The payload of a drone draws its power from a socket under the battery box. This piece holds that socket. Origin: the socket's middle in plan, with z = 0 at the underside of an aluminium bar; mm.

- Socket body: 22 × 11 in plan, 30 long, upright, from z −27 to +3. It is glued in.
- The bar offers two M3 threads at (−30, −13.5) and (−20, −13.5), 5 deep. The row goes on toward −x with a thread every 10. The screws are 10 long.
- A rail hanger is screwed under the same bar. Its foot starts at x −15 with the rails 160 apart, and at x −20 when its slots set them 150 apart. It runs toward +x, from y −28.5 to −8.5 and z −3.5 to 0. Both settings must stay usable.
- Pulling the plug by hand puts about 60 N downward on the socket.
- It must not conduct.
- 100 a year, with no money for a mould.

At 100 a year without a mould, an insulating bracket is best printed in PA12 powder.

It is a flat plate 5.5 mm thick. The 10 mm screws then reach 4.5 mm into the 5 mm bar. A 22.4 × 11.4 mm opening takes the socket with 0.2 mm all round for glue, inside a 2 mm rim. The socket stands through the plate, so its mouth stays free below.

From the opening the plate runs toward −x and −y to the two screws, with 4 mm of material around their centres. The corner between stays open for the rail hanger, which it clears by 1 mm in x and 0.8 mm in y with the rails 160 mm apart. With the rails 150 mm apart it fails: the hanger's foot would run 4 mm into the plate, which ends at x −16. The holder must therefore move 10 mm toward −x, socket and all, onto the threads at x −40 and −30. Its foot then ends at x −26, 6 mm short of the hanger, and its shape stays as it is.

The pull strains the plate most at the opening's near end, x −11.2. If the glue there lets go, the two 2 mm rims carry it alone: 60 × 11.2/(4 × 5.5²/6) = 33 MPa. Printed PA12 breaks at about 48 MPa, so they hold, by a factor of 1.4. Where the wide foot ends, at x −16, the plate is 15.4 mm wide: 60 × 16/(15.4 × 5.5²/6) = 12 MPa, which PA12 bears well.

The model, in FreeCAD:

```python
"""Plug holder. z = 0 lies under the last floor bar; x and y are those of the payload plug."""

import FreeCAD as App
import Part
from FreeCAD import Vector

ARM_Z = 672
PLATE_T, PANEL_T = 2, 1.5
M3_CLEAR = 3.4
BRACKET_LOW = -24
BOTTOM_Z = ARM_Z + BRACKET_LOW - PLATE_T
BOX_L = 216
BOX_H = 95
BOX_Y = 16
POST_W = 6
POST_Y = BOX_L / 2 - PANEL_T - POST_W / 2
FLOOR_Z = BOTTOM_Z - BOX_H
BAR_T = 5
BAR_Z = FLOOR_Z - PANEL_T - BAR_T
XT90 = (22, 11, 30)
PLUG_HOLDER_T = 5.5
PAYLOAD_PLUG, PLUG_SCREWS = (50, BOX_Y + BOX_L / 2 + 9, BAR_Z - 12), [(x, BOX_Y + POST_Y) for x in (20, 30)]
DOWN = Vector(0, 0, -1)


def block(x, y, z):
    """A box between two values of x, y and z."""
    return Part.makeBox(x[1] - x[0], y[1] - y[0], z[1] - z[0], Vector(x[0], y[0], z[0]))


def both(half):
    return (-half, half)


spots = [(x - PAYLOAD_PLUG[0], y - PAYLOAD_PLUG[1]) for x, y in PLUG_SCREWS]
(near, y), (far, _), half_w, half_t, low = spots[1], spots[0], XT90[0] / 2 + 0.2, XT90[1] / 2 + 0.2, (-PLUG_HOLDER_T, 0)
p = block((far - 4, half_w + 2), both(half_t + 2), low)
p = p.fuse(block((far - 4, near + 4), (y - 4, 0), low)).removeSplitter()
p = p.cut(block(both(half_w), both(half_t), low))
for x, y in spots:
    p = p.cut(Part.makeCylinder(M3_CLEAR / 2, PLUG_HOLDER_T, Vector(x, y, 0), DOWN))

result = p
Part.show(result)
```
